A robot hand grips smooth objects of up to 100 g against its palm, which is a painted aluminium cover. Give that cover a surface that holds them. Fingertips also land on it each time the empty hand closes.

Coordinates start at the centre of the wrist face, x to the fingers, y to the thumb. The flat area is bounded by (33, −45), (48, −49), (83, −52), (88, −31), (99, −30), (102, −12), (101, 12), (101, 30), (84, 31), (75, 32), (72, 30), (77, 21), (53, 4), (46, 4), (44, 0), (41, −9) and (33, −36.5).

Seven countersunk M2 screws, with heads 4.5 mm across, hold the cover: (41.5, −30), (44.5, −14.6), (48, 0.7), (80, 24.7), (96, 25.5), (91, 6) and (92, −13). The lab must be able to undo them with your part in place. The little finger folds into the notch at (88, −31). The other three fingertips, 18.5 mm wide, land near x = 91, centred on y = 21, 0 and −20.

It is used dry, at room temperature. We need five a year.

Grip on a smooth object comes from a soft surface, so this is natural rubber sheet, 1 mm thick and cemented to the cover. A flat outline for five pieces a year is cut by laser, without a die.

The outline covers the part of the palm where fingers close, from x = 52 to 100.5 mm. Under the index finger it reaches y = 29.5, since that fingertip lands over y = 12 to 30. Rubber that ended at y = 21 would leave half of the tip, some 9 mm, to meet bare cover and press on the rubber's edge at each closing; at 29.5 less than 1 mm of the tip passes the edge. The step at x = 83 keeps the rubber 0.75 mm clear of the screw head at (80, 24.7). The outline stays inside the cover's edge all round, so no lip hangs over to be peeled off, and it follows the notch for the little finger. Corners are rounded to 2 mm, since sharp ones lift first.

Four of the seven screws lie outside this outline. The three at (96, 25.5), (91, 6) and (92, −13) fall within it, so each gets a 5 mm hole, 0.25 mm clear of the head all round. The cover can then come off with the rubber still on it.

The model, in build123d:

```python
"""Palm facing. x and y are the brief's; z = 0 is the cover's outer face, and the rubber lies on its -z side."""

from build123d import *

FACING_T = 1
PALM_SCREWS = [(41.5, -30), (44.5, -14.6), (48, 0.7), (80, 24.7), (96, 25.5), (91, 6), (92, -13)]
PALM_FACING = [(52, -48.5), (81.5, -51.5), (86.5, -30.5), (98, -30), (100.5, -12.5), (100, 29.5), (83, 29.5), (83, 23), (52, 2)]
CUT = Mode.SUBTRACT


def palm_facing_blank():
    with BuildSketch() as blank:
        Polygon(*PALM_FACING, align=None)
        fillet(blank.vertices(), 2)
        with Locations(*PALM_SCREWS[-3:]):
            Circle(2.5, mode=CUT)
    return blank.sketch


blank = palm_facing_blank()

with BuildPart() as part:
    extrude(blank, amount=FACING_T, dir=(0, 0, -1))

result = part.part
```
